This part is the floor of a spraying drone's centre frame; 1,000 are needed a year. From its centre, four arm seats lie on the diagonals, each taking four M4 screws at 113.5 and 141 mm out and 23 mm to either side. Four more M4 screws from the legs come up at (±116, ±44.6), four M3 standoffs for a circuit board stand 58 mm out on the two main axes, and cables drop through grommets centred at (±71, ±26), whose leads must stay well clear of any edge. The shell's walls are 268 mm apart at this level, and its four screw wells, 12.3 mm across here, stand at (±59, ±112). One more cable, for a sensor, drops in front of the plate at (28, -110). At full thrust each arm pulls outward on it with about 1.6 kN, and hard landings push up at the leg screws; the air inside is damp.

The plate mostly works in tension between opposite arms, so a flat sheet is enough. I take 2 mm 7075-T6. At each seat the plate is at least 60 mm wide. Less two 4.5 mm holes that leaves 102 mm², and 1.6 kN gives 16 MPa at most. The thickness is there for stiffness under the leg screws.

Laser cutting makes outline and holes in one step with no tool, which suits 1,000 a year. Anodising keeps off the damp.

The sides run out to 266 mm overall, so that the metal reaches over the legs' screws. Between the arms, front and rear are cut back to pass the shell's screw wells, with 1.3 mm to spare, and the sensor's cable; this also saves weight. A 90 mm hole in the middle does the same and still leaves 11 mm of metal beside the standoff holes. The cable windows are 32 mm across, which keeps the leads far from the cut edge. Outside corners are rounded to 5 mm.

The model, in FreeCAD:

```python
"""Bottom plate. Its sides reach out over the heels of the leg sockets."""

import math
import FreeCAD as App
import Part
from FreeCAD import Vector


def polar(radius, angle):
    return radius * math.cos(math.radians(angle)), radius * math.sin(math.radians(angle))


def mirrored(half):
    """A whole outline from its half on +x."""
    return [*half, *[(-x, y) for x, y in reversed(half) if x]]


ARM_ANGLES = (-45, 45, 135, 225)
CLEAR = {3: 3.4, 4: 4.5, 5: 5.5}
LEAD_X = 71
LEAD_Y = 26
LEAD_WINDOW = 32  # in the bottom plate: the grommets under it hold the leads well clear of its edge
LEG_Y = 64
LEG_TOP_X = 123
PLATE_T, PLATE_SIDE = 2, 133
SEAT_WIDE = 29
SEAT_TO = 148
SEAT_SCREW_Y = 23
SEAT_SCREW_XS = (LEG_Y * math.sqrt(2) + SEAT_SCREW_Y, 141)
PLATE_WAIST = 102
POST_R = 58
POSTS = [polar(POST_R, a) for a in (0, 90, 180, 270)]
BOTH = (1, -1)


def turned(x, y, angle):
    return App.Rotation(Vector(0, 0, 1), angle).multVec(Vector(x, y, 0))


def seat_screws():
    return [(x, side * SEAT_SCREW_Y) for x in SEAT_SCREW_XS for side in BOTH]


def on_arms(points):
    """Points given on one arm, on all four."""
    return [tuple(turned(*p, angle))[:2] for angle in ARM_ANGLES for p in points]


def socket_screws():
    """About a leg's top: two screws go on into the arm seat, the third takes a nut."""
    inner, outer = [turned(x, -SEAT_SCREW_Y, 45) - Vector(LEG_TOP_X, LEG_Y, 0) for x in SEAT_SCREW_XS]
    return [(inner.x, 0), (outer.x, outer.y), (outer.x, -outer.y)]


def leg_screws():
    return [tuple(turned(LEG_TOP_X + x, leg_y + y, turn))[:2]
            for turn in (0, 180) for leg_y in (-LEG_Y, LEG_Y) for x, y in socket_screws()]


def leg_nuts():
    return [(x, y) for x, y in leg_screws() if abs(y) < LEG_Y - 1]


def plate_corners():
    edge = SEAT_WIDE + 1
    waist = PLATE_WAIST * math.sqrt(2) - edge
    return on_arms([(waist, -edge), (SEAT_TO + 1, -edge), (SEAT_TO + 1, edge), (waist, edge)])


def holes(points, diameter):
    return [Part.makeCylinder(diameter / 2, PLATE_T + 2, Vector(x, y, -1)) for x, y in points]


waist, tip, _, _ = plate_corners()[:4]
front = [waist, tip, (PLATE_SIDE, PLATE_SIDE + tip[1] - tip[0])]
corners = [Vector(x, y, 0) for x, y in mirrored([*front, *[(x, -y) for x, y in front[::-1]]])]
plate = Part.Face(Part.makePolygon([*corners, corners[0]])).extrude(Vector(0, 0, PLATE_T))
plate = plate.makeFillet(5, [e for e in plate.Edges if e.BoundBox.ZLength > PLATE_T / 2])

leads = [(x * LEAD_X, y * LEAD_Y) for x in BOTH for y in BOTH]
plate = plate.cut([
    *holes([*on_arms(seat_screws()), *leg_nuts()], CLEAR[4]),
    *holes(POSTS, CLEAR[3]),
    *holes(leads, LEAD_WINDOW),
    *holes([(0, 0)], 2 * 45),
])

result = plate
Part.show(result)
```
